By hand and without tools, this piece locks a drone's folding arm open; 80,000 are needed a year. It rides on the arm's 25.4 mm tube. The open tube lies between a fixed cradle and a saddle, which together form a barrel round it: radius 16 mm, tapering to 14.6 mm between 31.5 and 38 mm from the hinge pin. On the barrel is a right-hand thread ridge of 6 mm pitch, 17.7 mm crest radius, 2 mm crest width and 25-degree flanks, running from 11 to 20 mm off the pin. The piece must squeeze both parts onto the tube against 50 N of thrust, 405 mm from the pin. To fold, it must clear the barrel and stay back. A collar on the tube, its face 83 or 86 mm from the pin, has a 4.8 mm nose of 13.9 mm radius with a short ridge of the same pitch, crest width and flanks, 14.7 mm at the crest and centred 2.5 mm from the collar's face. The maker's moulds can't unscrew a core.

A thread alone would hold the barrel together but not grip the tube, so the bore ends in a cone of about 12 degrees that matches the barrel's taper and closes it as the sleeve advances. At 6 mm pitch on a 34 mm thread the lead angle is about 3 degrees, so friction keeps it shut.

The length is 42 mm. Parked against the nearer collar, the mouth stands 41 mm from the pin, 3 mm clear of the barrel. A second thread of the same pitch in the tail takes the collar's ridge and keeps the sleeve there.

The body is moulded in glass-filled nylon with a plain bore, and both threads are turned afterwards, for want of an unscrewing core. The main bore has 0.3 mm of radial play on the barrel, and so has the groove over the crest, so that only flanks and cone bear. Six fluted ribs and a rim at the mouth give wet hands a grip.

The model, in CadQuery:

```python
"""Lock sleeve. Its mouth screws onto cradle and saddle; drawn back, its tail screws onto the collar.
The mouth is at z = 0, 8 mm from the hinge pin when shut; z runs along the tube, away from the pin."""

from math import radians, sqrt, tan
import cadquery as cq

DRAFT = 1
TUBE_D = 25.4
LOCK_PITCH = 6
LOCK_START = 11
FLANK = 25
SLEEVE_SHUT = 8
SLEEVE_L = 42
SLEEVE_R = 19.8
SLEEVE_BORE_R, SLEEVE_GROOVE_R, SLEEVE_GROOVE_W, SLEEVE_RELIEF = 16.3, 18, 2.4, (11, 16.7)
SLEEVE_THREAD_AT = LOCK_START - SLEEVE_SHUT - LOCK_PITCH + 0.25  # flank on flank when shut
COLLAR_GAP = 0.1
PARK_L = 4.8
PARK_R = 13.9
PARK_CREST_R = 14.7
PARK_RIDGE_AT = 2.5
PARK_PLAY = 0.2
PARK_THREAD_AT = SLEEVE_L + COLLAR_GAP - PARK_RIDGE_AT - PARK_PLAY - 2.5 * LOCK_PITCH  # flank on flank when parked
SLEEVE_LAND = SLEEVE_L - PARK_L - PARK_PLAY


def turned(profile):
    """Points (r, z, corner radius) revolved about z."""
    corners = [p[:2] for p in profile]
    sketch = cq.Sketch().polygon([*corners, corners[0]])
    for p in profile:
        if len(p) > 2:
            sketch = sketch.vertices(cq.selectors.NearestToPointSelector((p[0], p[1], 0))).fillet(p[2]).reset()
    return cq.Workplane("XZ").placeSketch(sketch).revolve(360, (0, 0, 0), (0, 1, 0))


def helix_band(crest_r, crest_w, foot_r, z0, turns, pitch):
    """A right-hand trapezoidal ridge or groove, in half turns; its middle passes +x at z0."""
    foot_w = crest_w + 2 * abs(crest_r - foot_r) * tan(radians(FLANK))
    section = cq.Wire.makePolygon(
        [cq.Vector(crest_r, 0, -crest_w / 2), cq.Vector(crest_r, 0, crest_w / 2), cq.Vector(foot_r, 0, foot_w / 2), cq.Vector(foot_r, 0, -foot_w / 2)],
        close=True,
    )
    half = cq.Solid.sweep(section, [], cq.Wire.makeHelix(pitch, pitch / 2, crest_r), True, True)
    return cq.Workplane().newObject(
        [half.moved(cq.Location(cq.Vector(0, 0, z0 + k * pitch / 2), cq.Vector(0, 0, 1), 180 * k)) for k in range(round(2 * turns))]
    )


def grip_pad(z0, z1):
    """A fluted grip on the +x side, narrowing by the draft from z0 to z1."""
    height = z1 - z0
    pad = (
        cq.Workplane("XY", origin=(0, 0, z0))
        .polyline([(18.4, -5.5), (21, -4.5), (21, 4.5), (18.4, 5.5)])
        .close()
        .extrude(height, taper=DRAFT)
    )
    # The flutes are square vees, leaning inwards so that both walls have the draft
    lean = cq.Vector(-sqrt(2) * height * tan(radians(DRAFT)), 0, height)
    for k in range(-3, 4):
        y = 1.2 * k
        vee = cq.Wire.makePolygon([cq.Vector(20.6, y, z0), cq.Vector(22, y - 1.4, z0), cq.Vector(22, y + 1.4, z0)], close=True)
        pad = pad.cut(cq.Workplane(obj=cq.Solid.extrudeLinear(vee, [], lean)))
    return pad


def sleeve_moulding():
    body = turned([(SLEEVE_BORE_R - 0.2, 0), (21.3, 0), (21.3, 3), (SLEEVE_R, 3), (SLEEVE_R - 0.4, 25, 4), (16.4, 35, 3), (16.2, SLEEVE_L), (PARK_R + PARK_PLAY + 0.05, SLEEVE_L),
                   (PARK_R + PARK_PLAY, SLEEVE_LAND), (13, SLEEVE_LAND), (13.05, 35), (14, 33), (SLEEVE_BORE_R - 0.45, 24.2)])
    grip = grip_pad(3, 23)
    for k in range(6):
        body = body.union(grip.rotate((0, 0, 0), (0, 0, 1), 60 * k))
    return body


# The threads are turned, for want of an unscrewing core
start, end, deep = *SLEEVE_RELIEF, SLEEVE_GROOVE_R - SLEEVE_BORE_R
result = (
    sleeve_moulding()
    .cut(turned([(0, 0), (SLEEVE_GROOVE_R, 0), (SLEEVE_BORE_R, deep), (SLEEVE_BORE_R, start), (SLEEVE_GROOVE_R, start + deep), (SLEEVE_GROOVE_R, end), (SLEEVE_BORE_R, end),
                 (SLEEVE_BORE_R, 22), (SLEEVE_BORE_R - 0.5, 24.4), (0, 24.4)]))
    .cut(helix_band(SLEEVE_GROOVE_R - 0.02, SLEEVE_GROOVE_W, SLEEVE_BORE_R - 0.3, SLEEVE_THREAD_AT, 3, LOCK_PITCH))
    .cut(helix_band(PARK_CREST_R + PARK_PLAY, SLEEVE_GROOVE_W, TUBE_D / 2, PARK_THREAD_AT, 3.5, LOCK_PITCH))
)
```
